Needed: 400,000 a year of a small gear that passes the drive between hexagon shafts 19.5 mm apart in a toy robot, at 65 rpm and up to 10.6 N·mm. It slides on a rod of 5.3 mm across flats and meshes with a 26-tooth gear (module 1, 20°, shift -0.3) whose teeth lie from -1.0 to +1.9 mm along the shaft, followed by a 28 mm flange up to +3.5 mm. Sleeves 8.4 mm across hold it at +3.5 mm and, on one of its two shafts, at -3.5 mm; on the other shaft the flat face of another gear stands at -4.8 mm instead, and the shafts may shift 0.2 mm each way.

A spacing of 19.5 mm with a 26-tooth partner gives 13 teeth. The shift of +0.3 matches the partner and strengthens the small gear's roots. At 10.6 / 6.5 = 1.6 N on the teeth, ABS is enough.

The working row runs from -1.8 to +1.1 mm and overlaps the partner by 2.1 mm. It stops 0.8 mm short of the partner's flange, and a 1 mm disc behind it stays 0.8 mm from the partner's teeth. That is twice the end play of two shafts, so the sides do not rub. An 8.6 mm hub reaches the sleeve at +3.5 mm.

On the far side a second row, half a pitch round, runs to -4.8 mm, where it meets the neighbouring gear. This build leaves its teeth idle. A 9.2 mm recess in that end lets a sleeve in to -3.5 mm, so one piece suits both shafts. The disc between the rows carries the parting line and the gate, and each mould half forms one row.

The model, in CadQuery:

```python
"""Black pinion. Two rows of teeth, half a pitch apart, on the two sides of a thin disc."""

import math
import cadquery as cq

SLIP = 0.1
LEAD = 0.4  # lead-in chamfer
LAND = 2.9  # the length of a socket that has no draft
DRAFT = 1.0
DEEP_DRAFT = 0.6
COARSE = 1.0
PRESSURE = 20
PINION_TEETH = 10
COARSE_SHIFT = 0.3
BACKLASH = 0.18  # of a pair, in modules
IDLER_TEETH = 13
ROD_FLATS = 5.3
ROD_PITCH = 8.3
SLEEVE_D = 8.6
GEAR_Z = (-3.5, -1, 1.9, 3.5)
SIDE_GAP = 0.8  # beside the teeth of a mesh: twice the end play of two rods
IDLER_Z = (GEAR_Z[3] - ROD_PITCH, GEAR_Z[1] - SIDE_GAP - 1, GEAR_Z[1] - SIDE_GAP, GEAR_Z[2] - SIDE_GAP, GEAR_Z[3])  # left row, disc, right row, hub
IDLER_RECESS = 9.2  # takes a sleeve's end, which goes in as far as z = -3.5


def polar(r, angle):
    return r * math.cos(angle), r * math.sin(angle)


def prism(sides, flats, z, height, lean=0.0):
    """A regular prism with a corner on +x; with an angle of draft it narrows on its way up."""
    return (
        cq.Workplane("XY", origin=(0, 0, z))
        .polygon(sides, flats / math.cos(math.pi / sides))
        .extrude(height, taper=lean)
    )


def cone(r, centre, height, lean):
    """A round peg that narrows on its way up."""
    return cq.Workplane(obj=cq.Solid.makeCone(r, r - slope(height, lean), height, cq.Vector(*centre)))


def hex_bore(flats, z0, z1, lead=LEAD):
    """The room of a hole from z0 up to z1 for a hexagon rod of this size, which slides in it: a lead-in at z0, draft, and a straight land up to z1."""
    entry = z1 - z0 - lead - LAND
    mouth = flats + SLIP + 2 * slope(entry, DEEP_DRAFT)
    return (
        prism(6, mouth + 2 * lead, z0, lead, 45)
        .union(prism(6, mouth, z0 + lead, entry, DEEP_DRAFT))
        .union(prism(6, flats + SLIP, z1 - LAND, LAND))
    )


def slope(length, lean=DRAFT):
    return length * math.tan(math.radians(lean))


def half_tooth(module, teeth, shift, r):
    """Half the angle of an involute tooth at radius r, in radians."""
    pressure = math.radians(PRESSURE)
    local = math.acos(min(module * teeth / 2 * math.cos(pressure) / r, 1))
    at_pitch = (math.pi / 2 + 2 * shift * math.tan(pressure) - BACKLASH / 2) / teeth
    return at_pitch + math.tan(pressure) - pressure - math.tan(local) + local


def tip_radius(module, teeth, shift):
    return module * (teeth / 2 + shift + (0.9 if teeth <= PINION_TEETH else 1))  # small pinions are topped, to keep a land


def spur(module, teeth, shift, height, lean):
    """An involute gear that stands on z = 0, with one tooth on +x and draft on all its sides."""
    root, tip = module * (teeth / 2 + shift - 1.25), tip_radius(module, teeth, shift)
    start = max(root, module * teeth / 2 * math.cos(math.radians(PRESSURE)))
    radii = (root, (start + tip) / 2, tip) if start - root < 0.3 * module else (root, module * (teeth / 2 + shift), tip)
    angles = [half_tooth(module, teeth, shift, r) for r in radii]

    # each flank is part of a cone, and a tooth is what two of them share below the tip
    flank = cq.Edge.makeThreePointArc(*[cq.Vector(*polar(r, a), 0) for r, a in zip(radii, angles)])
    centre, r = flank.arcCenter(), flank.radius()
    tips = prism(teeth, 2 * tip * math.cos(angles[2]), 0, height, lean).rotate((0, 0, 0), (0, 0, 1), 180 / teeth)
    tooth = (
        cone(r, (centre.x, centre.y, 0), height, lean)
        .intersect(cone(r, (centre.x, -centre.y, 0), height, lean))
        .intersect(tips)
    )

    # the flats of the core are the roots between the teeth
    gear = prism(teeth, 2 * root * math.cos(math.pi / teeth - angles[0]), 0, height, lean)
    for k in range(teeth):
        gear = gear.union(tooth.rotate((0, 0, 0), (0, 0, 1), 360 * k / teeth))
    return gear


z0, z1, z2, z3, z4 = IDLER_Z

disc = (
    cq.Workplane("XY", origin=(0, 0, z1))
    .circle(tip_radius(COARSE, IDLER_TEETH, COARSE_SHIFT) + 0.1)
    .extrude(z2 - z1)
)
# turned over about Y, an odd number of teeth comes out half a pitch on
left_row = (
    spur(COARSE, IDLER_TEETH, COARSE_SHIFT, z1 - z0, DEEP_DRAFT)
    .rotate((0, 0, 0), (0, 1, 0), 180)
    .translate((0, 0, z1))
)
right_row = spur(COARSE, IDLER_TEETH, COARSE_SHIFT, z3 - z2, DEEP_DRAFT).translate((0, 0, z2))
hub = cone(SLEEVE_D / 2, (0, 0, z3), z4 - z3, DRAFT)
recess = cq.Workplane("XY", origin=(0, 0, z0)).circle(IDLER_RECESS / 2).extrude(GEAR_Z[0] - z0)

pinion = (
    disc.union(left_row)
    .union(right_row)
    .union(hub)
    .cut(recess)
    .cut(hex_bore(ROD_FLATS, GEAR_Z[0], z4))
)

result = pinion
```
